This is the central housing of a sealed servo used in water; 1,200 are needed a year. With heights from the servo's underside and x from its middle towards the cable, it meets 64 × 33 mm covers at heights 5 and 42.5, with M2.5 screws at (±29.3, ±13.6), 1 mm sealing rings and, above, 2 mm dowels at (25.5, 14) and (−25.5, −14). It carries a 28 × 35 mm motor (x −15.4, face at 40.2, 10 mm boss, 4.4 mm pinion at 42.2 to 46 that drives the wheel named below, M3 screws at y ±9.5, 8 W of heat), a 22 × 7 mm bearing under height 44 (x 16.5, 1,120 N) with a 9 mm tube below, a 5 mm pin (x −1) on which a 25.5 mm wheel turns at 44.15 to 45.75, an 8 × 4 mm bush under 50.5 (x −16) inside a turning 13.4 mm bell, an M10 × 1 gland at 19.5, and a board, top at 4.2, on M2 screws at (−1.5, ±10.5) and (26, 0), inside a central 57.6 × 26.6 mm recess of the lower cover.

Heat, bearing load and accurate seats point to aluminium 6061-T6, milled from the solid. Deck, bearing, pin and bush seats are cut in one set-up, so the distances between these three gear axes don't depend on re-clamping.

The motor pocket is 28.1 mm, close enough to pass heat. Seven grooves add surface outside. They are up to 1.3 mm deep and leave 1.15 mm of wall beside the motor.

The bush and the first wheel want the same place. The bush therefore sits in a 12.4 mm tower, 0.5 mm inside the bell, and a 26.2 mm undercut up to height 46 lets the wheel run beneath it.

A round-ended deck rises 1.5 mm above the joint and backs the upper sealing ring. The bay for board plugs and leads ends 8.2 mm short of the outer face, which gives the gland a deep thread. Two blind wells lighten the webs between motor and bay.

The part in build123d (millimetres):

```python
"""Middle case."""

import math
from collections import namedtuple
from build123d import *

LENGTH, WIDTH, CORNER_R = 64, 33, 2.5
LOWER_SEAM = 5
UPPER_SEAM = 42.5
BREAK, SEAM_BREAK = 0.3, 0.2  # lead-ins and broken edges
OUTPUT_X = 16.5
SCREW_X = 29.3
SCREW_Y = 13.6
SCREW_D = 2.5
SCREW_PITCH = 0.45
SCREWS = [(sx * SCREW_X, sy * SCREW_Y) for sx, sy in ((1, 1), (-1, 1), (-1, -1), (1, -1))]
GROOVES, GROOVE_FIRST, GROOVE_PITCH = 7, 10.5, 4.07
GROOVE_WIDTH, GROOVE_FLARE, FLARE_START, FLARE_RUN = 1.1, 0.8, 23, 1.5
GROOVE_DEPTH, GROOVE_DEEP, DEEP_END = 0.8, 1.3, 19  # depths
GROOVE_CUTTER = 16  # the grooves run out on this circle
GLAND_Z = 19.5
GLAND_THREAD = 10
DECK, DECK_LENGTH, DECK_WIDTH = 44, 60, 29  # raised gear deck
TOWER_D, TOWER_TOP, TOWER_BORE = 12.4, 50.5, 7  # seat of gear 2 above the motor pinion
SLOT_D, SLOT_TOP = 26.2, 46  # room for the first wheel under that seat
MOTOR_POCKET, PILOT_DEPTH = 28.1, 1.7
BAY_START, BAY_END, BAY_WIDTH, BAY_R, BAY_TOP = 1.2, 23.8, 27.6, 5.5, 34  # electronics bay
WINDOW_WIDTH = 14  # way for the motor leads, as high as the bay
WELL_D, WELL_DEPTH, WELLS = 5, 31, [(-2, 11.2), (-2, -11.2)]  # lighten the webs between motor pocket and bay
MOTOR_SCREW_Y, MOTOR_SCREW_HOLE, MOTOR_SPOT_D, MOTOR_SPOT_DEPTH = 9.5, 3.4, 6, 1.6
POST_D, POSTS = 5.4, [(-1.5, 10.5), (-1.5, -10.5), (26, 0)]  # carry the board and centre the cover
BOARD_SCREW_D = 2
BOARD_SCREW_PITCH = 0.4
CASE_TAP, UPPER_TAP, POST_TAP, TAP_RUNOUT = 6.3, 5, 4.6, 0.9  # thread depths
DOWEL_DEPTH = 3.5
DOWELS = [(25.5, 14), (-25.5, -14)]
DOWEL_TIGHT = 2
Gear = namedtuple("Gear", "module teeth shift angle addendum", defaults=(20, 1))
MOTOR_PINION, WHEEL_1 = Gear(0.3, 12, 0.5, addendum=0.9), Gear(0.3, 84, -0.5)
PINION_1, WHEEL_2 = Gear(0.4, 18, 0.6), Gear(0.4, 57, -0.6)
PINION_2, WHEEL_3 = Gear(0.5, 12, 0.45, 25, 0.9), Gear(0.5, 48, -0.45, 25)
PINION_3, OUTPUT_WHEEL = Gear(0.7, 13, 0.5, 25, 0.9), Gear(0.7, 37, -0.5, 25)
STAGES = [(MOTOR_PINION, WHEEL_1), (PINION_1, WHEEL_2), (PINION_2, WHEEL_3), (PINION_3, OUTPUT_WHEEL)]
DISTANCES = [pinion.module * (pinion.teeth + wheel.teeth) / 2 for pinion, wheel in STAGES]
CENTRE_X = OUTPUT_X - DISTANCES[3]
GEAR_2_X = CENTRE_X - DISTANCES[2]
MOTOR_X = CENTRE_X - DISTANCES[0]
PIN_TIGHT = 4.97
PIN_SEAT = 3.3
BUSH_D = 8
BUSH_LENGTH = 4
LOWER_BEARING = (7, 22, 7)
BEARING_PRESS = 0.005  # M6 seats for the outer rings
LOWER_SEAT = (LOWER_BEARING[1] - BEARING_PRESS, LOWER_BEARING[2])
LOWER_RELIEF_D, RELIEF_DEPTH = 19, 1  # clear of the lower inner ring
SHAFT_BOTTOM = DECK - LOWER_BEARING[2]
MOTOR_FACE = 40.2
MOTOR_BOSS_D = 10
GUARD_D = 9
BOARD_Z = 3
BOARD_T = 1.2
BOARD_TOP = BOARD_Z + BOARD_T
UP = (Align.CENTER, Align.CENTER, Align.MIN)


def level(z):
    return Plane.XY.offset(z)


def section(points):
    """Half section of a round piece from (radius, height) points."""
    with BuildSketch(Plane.XZ) as half:
        with BuildLine():
            Polyline(*points, close=True)
        make_face()
    return half.sketch


def seat(x, y, z, steps, way, lead=BREAK):
    """A stepped bore with a lead-in, entered at z and running up (1) or down (-1); steps are (diameter, depth)."""
    points, depth = [(0, 0), (steps[0][0] / 2 + lead, 0)], lead
    for d, end in steps:
        points += [(d / 2, depth), (d / 2, end)]
        depth = end
    return Pos(x, y, z) * Solid.revolve(section([(r, way * h) for r, h in points + [(0, depth)]]).face(), 360, Axis.Z)


def tapped(d, pitch, depth):
    return [(d, depth), (d - pitch, depth + TAP_RUNOUT)]


def case_outline():
    with BuildSketch() as outline:
        RectangleRounded(LENGTH, WIDTH, CORNER_R)
    return outline.sketch


def deck_outline(grow=0):
    with BuildSketch() as outline:
        SlotOverall(DECK_LENGTH + 2 * grow, DECK_WIDTH + 2 * grow)
    return outline.sketch


def bay_outline():
    with BuildSketch() as outline:
        with Locations(((BAY_START + BAY_END) / 2, 0)):
            RectangleRounded(BAY_END - BAY_START, BAY_WIDTH, BAY_R)
    return outline.sketch


def flare_centre():
    """Where the groove cutter stands as its cut begins to widen at FLARE_START."""
    return FLARE_START + math.sqrt(GROOVE_DEPTH * (GROOVE_CUTTER - GROOVE_DEPTH))


def cooling_groove():
    """One groove on z = 0: along both sides and round the motor end, deeper in the middle and wider at the ends."""
    reach, corner_x, corner_y = GROOVE_CUTTER / 2 - GROOVE_DEPTH, LENGTH / 2 - CORNER_R, WIDTH / 2 - CORNER_R
    with BuildSketch() as band:
        RectangleRounded(LENGTH + 2, WIDTH + 2, CORNER_R + 1)
        RectangleRounded(LENGTH - 2 * GROOVE_DEPTH, WIDTH - 2 * GROOVE_DEPTH, CORNER_R - GROOVE_DEPTH, mode=Mode.SUBTRACT)
        with Locations((LENGTH / 2, 0)):
            Rectangle(2 * CORNER_R, 2 * corner_y, mode=Mode.SUBTRACT)  # the gland's seat stays flat
        with Locations((LENGTH / 2 + reach, corner_y), (LENGTH / 2 + reach, -corner_y)):
            Circle(GROOVE_CUTTER / 2)
    with BuildPart() as groove:
        extrude(band.sketch, GROOVE_WIDTH + GROOVE_FLARE)
        with Locations((0, 0, GROOVE_WIDTH)):
            Box(2 * corner_x, 2 * WIDTH, GROOVE_FLARE, align=UP, mode=Mode.SUBTRACT)
        for side in (1, -1):
            with BuildSketch():
                with Locations((0, side * (WIDTH / 2 + GROOVE_CUTTER / 2 - GROOVE_DEEP))):
                    SlotCenterToCenter(2 * DEEP_END, GROOVE_CUTTER)
            extrude(amount=GROOVE_WIDTH)
            for end in (1, -1):
                y = side * (WIDTH / 2 + reach)
                wall, start = y - side * GROOVE_CUTTER / 2, end * flare_centre()
                with BuildSketch(level(GROOVE_WIDTH), mode=Mode.PRIVATE) as flare:
                    with BuildLine():
                        ThreePointArc((start, wall), (start - end * GROOVE_CUTTER / 2, y), (start, 2 * y - wall))
                        Polyline((start, 2 * y - wall), (end * corner_x, 2 * y - wall), (end * corner_x, wall), (start, wall))
                    make_face()
                ramp = Solid.extrude(flare.sketch.face(), (end * FLARE_RUN, 0, GROOVE_FLARE))
                add(ramp & Solid.make_box(2 * corner_x, 2 * WIDTH, 2 * GROOVE_PITCH, Plane(origin=(-corner_x, -WIDTH, 0))))
    return groove.part


def rim(part, z):
    """The outer edges of the largest level face at height z."""
    return part.faces().filter_by(Plane.XY).filter_by_position(Axis.Z, z - 0.01, z + 0.01).sort_by(SortBy.AREA)[-1].outer_wire().edges()


groove = cooling_groove()
with BuildPart() as case:
    extrude(level(LOWER_SEAM) * case_outline(), UPPER_SEAM - LOWER_SEAM)
    chamfer(rim(case, LOWER_SEAM) + rim(case, UPPER_SEAM), SEAM_BREAK)
    extrude(level(UPPER_SEAM) * deck_outline(), DECK - UPPER_SEAM)
    chamfer(rim(case, DECK), SEAM_BREAK)
    with Locations([(0, 0, GROOVE_FIRST + k * GROOVE_PITCH) for k in range(GROOVES)]):
        add(groove, mode=Mode.SUBTRACT)
    # raised seat of gear 2, undercut for the first wheel
    with Locations((GEAR_2_X, 0, DECK)):
        Cylinder(TOWER_D / 2, TOWER_TOP - DECK, align=UP)
    chamfer(rim(case, TOWER_TOP), SEAM_BREAK)
    with Locations((CENTRE_X, 0, DECK)):
        Cylinder(SLOT_D / 2, SLOT_TOP - DECK, align=UP, mode=Mode.SUBTRACT)
    # board posts, motor pocket, electronics bay and the window between them
    with Locations([(x, y, BOARD_TOP) for x, y in POSTS]):
        Cylinder(POST_D / 2, LOWER_SEAM - BOARD_TOP, align=UP)
    add([seat(MOTOR_X, 0, BOARD_TOP, [(MOTOR_POCKET, MOTOR_FACE - BOARD_TOP)], 1, LOWER_SEAM + SEAM_BREAK - BOARD_TOP),
         seat(MOTOR_X, 0, MOTOR_FACE, [(MOTOR_BOSS_D, PILOT_DEPTH)], 1)], mode=Mode.SUBTRACT)
    extrude(bay_outline(), BAY_TOP, mode=Mode.SUBTRACT)
    Box(2 * BAY_R, WINDOW_WIDTH, BAY_TOP, align=UP, mode=Mode.SUBTRACT)
    # seats of bearing, lead guard, pin and bush
    add([seat(OUTPUT_X, 0, DECK, [LOWER_SEAT, (LOWER_RELIEF_D, LOWER_SEAT[1] + RELIEF_DEPTH)], -1),
         seat(OUTPUT_X, 0, SHAFT_BOTTOM - RELIEF_DEPTH, [(GUARD_D, SHAFT_BOTTOM - BAY_TOP)], -1),
         seat(CENTRE_X, 0, DECK, [(PIN_TIGHT, PIN_SEAT)], -1, SEAM_BREAK),
         seat(GEAR_2_X, 0, TOWER_TOP, [(BUSH_D, BUSH_LENGTH), (TOWER_BORE, TOWER_TOP - MOTOR_FACE)], -1)], mode=Mode.SUBTRACT)
    with Locations((MOTOR_X, MOTOR_SCREW_Y, DECK), (MOTOR_X, -MOTOR_SCREW_Y, DECK)):
        CounterBoreHole(MOTOR_SCREW_HOLE / 2, MOTOR_SPOT_D / 2, MOTOR_SPOT_DEPTH, DECK - MOTOR_FACE)
    with Locations([(x, y, DECK) for x, y in WELLS]):
        Hole(WELL_D / 2, WELL_DEPTH)
    # tapped and reamed holes
    add([seat(x, y, UPPER_SEAM, tapped(SCREW_D, SCREW_PITCH, UPPER_TAP), -1, 0.1) for x, y in SCREWS]
        + [seat(x, y, LOWER_SEAM, tapped(SCREW_D, SCREW_PITCH, CASE_TAP), 1, 0.1) for x, y in SCREWS]
        + [seat(x, y, BOARD_TOP, tapped(BOARD_SCREW_D, BOARD_SCREW_PITCH, POST_TAP), 1, 0.1) for x, y in POSTS]
        + [seat(x, y, UPPER_SEAM, [(DOWEL_TIGHT, DOWEL_DEPTH)], -1, SEAM_BREAK) for x, y in DOWELS], mode=Mode.SUBTRACT)
    with Locations(Plane.YZ.offset(LENGTH / 2)):
        with Locations((0, GLAND_Z)):
            Hole(GLAND_THREAD / 2, LENGTH / 2 - BAY_END + 1)

result = case.part
```
